Fixed base of a robot arm, between pedestal and turning reducer; 3,000 a year. Datum: centre of the sole, x forward, z up.

- Pedestal: M20 screws at (±292, ±222) and (±222, ±292); 16 mm dowel and 12 mm diamond pin at 45° and 225° on Ø730.
- Reducer: face at z 208, spigot Ø400 × 25, 32 M12 on Ø460. It runs in grease, which must drain.
- Cable pipe: flange at z 165, spigot Ø100 × 17, four M6 on Ø122. Its cables leave rearward into a box at x −378, held by M8 at y ±101, z 45 and 165.
- Overrun stop: a foot 64 × 100 × 20, centred at x −288, slides ±72 in y below z 208. Its cover plate takes M12 at (−334, ±55), (−334, ±165) and (−241, ±128), and 16 mm dowels at (−241, ±172).
- Loads: 23.5 kN m tilting; 135 kN sideways at the stop.

One piece has to be a grease pan, a cable duct and a stiff foot. That calls for a casting, in ductile iron because the stop's blow is sudden.

A cone with walls of about 14 mm leads the reducer's ring down to a square foot. One core forms the hollow below. A 14 mm floor parts the grease above from the cables, which leave through a rear duct with a 176 × 154 mm window. A drain opens just above the grease floor.

The stop's blow twists the base with 135 × 0.288 = 39 kN m. Eight M20 at 120 kN hold 8 × 120 × 0.12 × 0.367 = 42 kN m by friction.

A shelf beside the reducer carries the stop. Its milled channel is 65 wide and 20.2 deep, so the foot slides with the cover plate screwed down. Besides it, only sole, top, seats and screw spots are milled, with 3 mm of stock. The reducer's seat is 28 deep, so its spigot never touches bottom.

The part in build123d (millimetres):

```python
"""Base."""

import math
from functools import cache
from typing import NamedTuple
from build123d import *

DRAFT = 1.5
STOCK = 3  # on the machined faces of castings
CENTRE = [(0, 0)]
PITCH = {3: 0.5, 4: 0.7, 5: 0.8, 6: 1, 8: 1.25, 10: 1.5, 12: 1.75, 16: 2, 20: 2.5, 24: 3}
CLEAR = {3: 3.4, 4: 4.5, 5: 5.5, 6: 6.6, 8: 9, 10: 11, 12: 13.5, 16: 17.5, 20: 22}
DRILL_POINT = 118
WAYS = {"+X": (1, 0, 0), "-X": (-1, 0, 0), "+Y": (0, 1, 0), "-Y": (0, -1, 0), "+Z": (0, 0, 1), "-Z": (0, 0, -1)}


class Holes(NamedTuple):
    """Like holes from a face that looks along `way` at `level`. A tapped hole is drilled three pitches deeper, or to `drilled`."""
    way: str
    level: float
    points: list
    d: float
    depth: float
    kind: str = "drill"
    drilled: float = 0

    @property
    def drill_size(self):
        return {"drill": self.d, "ream": self.d - 0.2, "tap": self.d - PITCH.get(self.d, 0)}[self.kind]

    @property
    def drill_depth(self):
        return self.drilled or self.depth + (3 * PITCH[self.d] if self.kind == "tap" else 0)


class Seat(NamedTuple):
    """A round seat or spot face with its floor at `level` and a wall `rise` high. `cored` is open already; `lead` chamfers the mouth."""
    way: str
    level: float
    points: list
    d: float
    rise: float
    cored: float = 0
    lead: float = 0


class Diamond(NamedTuple):
    """A pilot or a round dowel places a piece, and a diamond pin only clocks it: its lands stand across the line between the two, which may lie nearer or further apart than drawn.
    Its shank is pressed into a blind hole, and the piece that goes over its smaller head keeps it there."""
    shank: float
    length: float
    head: float
    height: float
    play: float


BASE_PIN = Diamond(16, 18, 12, 20, 0.1)


class Flat(NamedTuple):
    """A milled face at `level` within the rectangle `box`, whose corners have the cutter's radius."""
    way: str
    level: float
    box: tuple
    rise: float
    cutter: float = 63


def spot(way, level, point=(0, 0)):
    """A point of a face: its two coordinates in the order x, y, z, with the level in the place of the face's own axis."""
    at = list(point[:2])
    at.insert("XYZ".index(way[1]), level)
    return Vector(*at)


def facing(way, level=0, point=(0, 0)):
    return Plane(spot(way, level, point), x_dir=(0, 1, 0) if way[1] == "X" else (1, 0, 0), z_dir=WAYS[way])


def polar(radius, angle, centre=(0, 0)):
    return centre[0] + radius * math.cos(math.radians(angle)), centre[1] + radius * math.sin(math.radians(angle))


def bolt_circle(d, count, start=0, centre=(0, 0)):
    return [polar(d / 2, start + 360 * k / count, centre) for k in range(count)]


def grid(firsts, seconds):
    return [(a, b) for a in firsts for b in seconds]


def oblong(a0, b0, a1, b1, r):
    return [(a0 + r, b0 + r, r), (a1 - r, b0 + r, r), (a1 - r, b1 - r, r), (a0 + r, b1 - r, r)]


def tangents(circles):
    """An outline runs anticlockwise round circles (a, b, radius; hollow if negative). For each: where it arrives, passes and leaves."""
    normals = []
    for (a0, b0, r0), (a1, b1, r1) in zip(circles, circles[1:] + circles[:1]):
        normals.append(math.degrees(math.atan2(b1 - b0, a1 - a0) - math.acos((r0 - r1) / math.hypot(a1 - a0, b1 - b0))))
    arcs = []
    for (a, b, r), arrive, leave in zip(circles, normals[-1:] + normals, normals):
        sweep = (leave - arrive) % 360 if r > 0 else -((arrive - leave) % 360)
        arcs.append([polar(r, arrive + sweep * part, (a, b)) for part in (0, 0.5, 1)])
    return arcs


def outline(circles, way="+Z", level=0):
    """The sketch of such an outline on a face."""
    arcs = tangents(circles)
    with BuildSketch(facing({"X": "+X", "Y": "-Y", "Z": "+Z"}[way[1]], level)) as sketch:
        with BuildLine():
            for circle, arc, following in zip(circles, arcs, arcs[1:] + arcs[:1]):
                if circle[2]:
                    ThreePointArc(*arc)
                Line(arc[2], following[0])
        make_face()
    return sketch.sketch.face()


def chamfered(profile):
    """The corners (radius, z) of a turned profile given as (diameter, z) or (diameter, z, chamfer)."""
    points, corners = [Vector(p[0] / 2, p[1]) for p in profile], []
    for k, (given, here) in enumerate(zip(profile, points)):
        sides = (points[k - 1], points[(k + 1) % len(points)])
        corners += [here + (side - here).normalized() * given[2] for side in sides] if len(given) > 2 else [here]
    return [(p.X, p.Y) for p in corners]


def turned(profile, way="+Z", level=0, point=(0, 0), mode=Mode.ADD, blend=False):
    """Revolves a profile of (diameter, z). A third size chamfers that corner or, with `blend`, rounds it."""
    plane = facing(way, level, point)
    with BuildSketch(Plane(plane.origin, plane.x_dir, -plane.y_dir)) as section:
        with BuildLine():
            Polyline([(p[0] / 2, p[1]) for p in profile] if blend else chamfered(profile), close=True)
        make_face()
        for d, z, radius in (p for p in profile if blend and len(p) > 2):
            fillet(section.vertices().sort_by_distance((d / 2, z, 0))[0], radius)
    return revolve(section.sketch, Axis(plane.origin, plane.z_dir), mode=mode)


def prism(circles, way, low, high, mode=Mode.ADD):
    return extrude(outline(circles, way, low), high - low, dir=spot(way, 1), mode=mode)


def cast_pad(circles, way, root, top, edge=0, root_edge=0):
    """A cast body that rises from `root` to `top` with draft and rounded edges."""
    pull = spot(way, top - root).normalized()
    with BuildPart() as pad:
        extrude(outline(circles, way, root), abs(top - root), dir=pull)
        draft(pad.faces().sort_by(Axis((0, 0, 0), pull))[1:-1], Plane(spot(way, root), z_dir=pull), DRAFT)
        for end, radius in ((-1, edge), (0, root_edge)):
            if radius:
                fillet(pad.faces().sort_by(Axis((0, 0, 0), pull))[end].edges(), radius)
    return pad.part


def hollow_of(feature):
    """The profile that a hole or seat takes away, from its level."""
    if isinstance(feature, Seat):
        d, rise, lead = feature.d, feature.rise, feature.lead
        mouth = [(d, rise - lead), (d + 2 * lead, rise)] if lead else [(d, rise)]
        return [(feature.cored, 0), (d, 0), *mouth, (feature.cored, rise)]
    size, deep = feature.drill_size, feature.drill_depth
    step = [(size, -feature.depth)] * (size < feature.d) + [(size, -deep)] * (deep > feature.depth)
    return [(0, 0), (feature.d, 0), (feature.d, -feature.depth), *step, (0, -deep - size / 2 / math.tan(math.radians(DRILL_POINT / 2)))]


def machine(*features):
    """Cuts flats, seats and holes into the part that is being built."""
    for feature in features:
        if isinstance(feature, Flat):
            extrude(outline(oblong(*feature.box, feature.cutter / 2), feature.way, feature.level), feature.rise, dir=WAYS[feature.way], mode=Mode.SUBTRACT)
        else:
            hollow = turned(hollow_of(feature), feature.way, mode=Mode.PRIVATE)
            with Locations([spot(feature.way, feature.level, p) for p in feature.points]):
                add(hollow, mode=Mode.SUBTRACT)


class Reducer(NamedTuple):
    """A two-stage cycloidal reducer, from the face that its case is bolted to."""
    spigot: float
    spigot_h: float
    flange: float
    flange_h: float
    circle: float
    screw: int
    count: int
    carrier: float
    output: float
    ratio: int


J1_REDUCER = Reducer(400, 25, 490, 50, 460, 12, 32, 400, 72, 57)


def case_points(reducer, centre=(0, 0)):
    return bolt_circle(reducer.circle, reducer.count, 180 / reducer.count, centre)


BASE_H, FOOT_HALF, FOOT_H = 208, 330, 30
BASE_FLOOR = 165  # closes the grease room under the J1 reducer
DUCT_END, DUCT_HALF = -378, 115
BASE_CONE = [(0, 10), (602, 10), (574, 140, 90), (496, 200, 10), (494, BASE_H + STOCK), (0, BASE_H + STOCK)]
BASE_ROOM = [(0, -STOCK), (576, -STOCK), (548, 132, 70), (490, 174, 8), (436, 174, 6), (428, BASE_FLOOR - 17, 10), (0, BASE_FLOOR - 17)]
BASE_DISH = [(0, BASE_FLOOR + STOCK), (150, BASE_FLOOR + STOCK), (160, BASE_FLOOR - 3), (390, BASE_FLOOR - 3, 8), (394, BASE_H + STOCK), (0, BASE_H + STOCK)]
DUCT_WINDOW = oblong(-88, 18, 88, 172, 16)
FOOT_POINTS = grid((-292, 292), (-222, 222)) + grid((-222, 222), (-292, 292))
PIPE_D = 100
PIPE_POINTS = bolt_circle(122, 4, 45)
BOX_POINTS = grid((-101, 101), (45, 165))
BASE_DOWELS = bolt_circle(730, 2, 45)
STOPPER_X = -288
STOPPER_FOOT = (64, 100, 20)
STOPPER_PLAY = 0.2
SHELF_X, SHELF_HALF, SHELF_UNDER = (-352, -222), 198, 172
STOPPER_POINTS, STOPPER_DOWELS = grid((-334,), (-165, -55, 55, 165)) + grid((-241,), (-128, 128)), grid((-241,), (-172, 172))
BASE_SOLE = Flat("-Z", 0, (DUCT_END - 45, -FOOT_HALF - 40, FOOT_HALF + 40, FOOT_HALF + 40), STOCK, 40)
FOOT_SPOTS = [*(Flat("+Z", FOOT_H, (x - 90, y - below, x + 22, y + 44 - below), 4, 40) for (x, y), below in zip(FOOT_POINTS, (28, 16))), Seat("+Z", FOOT_H, FOOT_POINTS[2:], 44, 4)]
FOOT_HOLES = Holes("+Z", FOOT_H, FOOT_POINTS, CLEAR[20], FOOT_H + 1)
BASE_TOP = [Seat("+Z", BASE_H, CENTRE, 510, STOCK, 380),
            Seat("+Z", BASE_H - 28, CENTRE, J1_REDUCER.spigot, 28, 380, 1),
            Seat("+Z", BASE_FLOOR, CENTRE, 170, STOCK),
            Seat("+Z", BASE_FLOOR - 18, CENTRE, PIPE_D, 18, 0, 1),
            Flat("+Z", BASE_H, (DUCT_END - 20, -SHELF_HALF - 15, SHELF_X[1] + 15, SHELF_HALF + 15), STOCK, 20),
            Flat("+Z", BASE_H - STOPPER_FOOT[2] - STOPPER_PLAY, (STOPPER_X - STOPPER_FOOT[0] / 2 - 0.5, 18 - SHELF_HALF, STOPPER_X + STOPPER_FOOT[0] / 2 + 0.5, SHELF_HALF - 18), STOPPER_FOOT[2] + STOPPER_PLAY, 20),
            *FOOT_SPOTS, FOOT_HOLES,
            Holes("+Z", BASE_H, case_points(J1_REDUCER), 12, 23, "tap", 27),
            Holes("+Z", BASE_H, STOPPER_POINTS, 12, 22, "tap"), Holes("+Z", BASE_H, STOPPER_DOWELS, 16, 20, "ream"),
            *(Holes("+Z", FOOT_H + STOCK, [at], d, FOOT_H + STOCK + 1, "ream") for at, d in zip(BASE_DOWELS, (16, BASE_PIN.head)))]
PIPE_TAPS = Holes("+Z", BASE_FLOOR, PIPE_POINTS, 6, 11.5, "tap", 14)
BOX_TAPS = Holes("-X", DUCT_END, BOX_POINTS, 8, 16, "tap")
BASE_TOOLING = Holes("+Z", BASE_FLOOR - 3, bolt_circle(330, 4, 45), 6, 16)
BASE_PLUGS = Holes("-Z", BASE_FLOOR - 17, BASE_TOOLING.points, 8, 17, "tap")  # close the holes by which it is screwed to the fixture
J1_OUTLET = Holes("+Y", 272, [(0, 175)], 12, 18, "tap", 80)  # at the floor of the grease room


@cache
def base_casting():
    with BuildPart() as casting:
        add(cast_pad(oblong(-FOOT_HALF, -FOOT_HALF, FOOT_HALF, FOOT_HALF, 60), "+Z", -STOCK, FOOT_H + STOCK, 6))
        turned(BASE_CONE, blend=True)
        fillet(casting.edges().filter_by(GeomType.CIRCLE).filter_by(lambda e: e.radius > 290 and e.arc_center.Z < 40), 12)
        add(cast_pad(oblong(DUCT_END - 18, -DUCT_HALF - 3, -200, DUCT_HALF + 3, 12), "+Z", -STOCK, BASE_H + STOCK, 3))
        add(cast_pad(oblong(SHELF_X[0], -SHELF_HALF, SHELF_X[1], SHELF_HALF, 12), "+Z", SHELF_UNDER, BASE_H + STOCK, 3))
        split(bisect_by=Plane.YZ.offset(DUCT_END))
        turned(BASE_ROOM, mode=Mode.SUBTRACT, blend=True)
        add(cast_pad(oblong(-13, 200, 13, J1_OUTLET.level, 4), "+Z", 156, 188, 2))
        turned(BASE_DISH, mode=Mode.SUBTRACT, blend=True)
        prism(DUCT_WINDOW, "+X", DUCT_END - 10, -225, Mode.SUBTRACT)
    return casting.part


with BuildPart() as base:
    add(base_casting())
    machine(BASE_SOLE, *BASE_TOP, PIPE_TAPS, BOX_TAPS, BASE_PLUGS, J1_OUTLET)

result = base.part
```
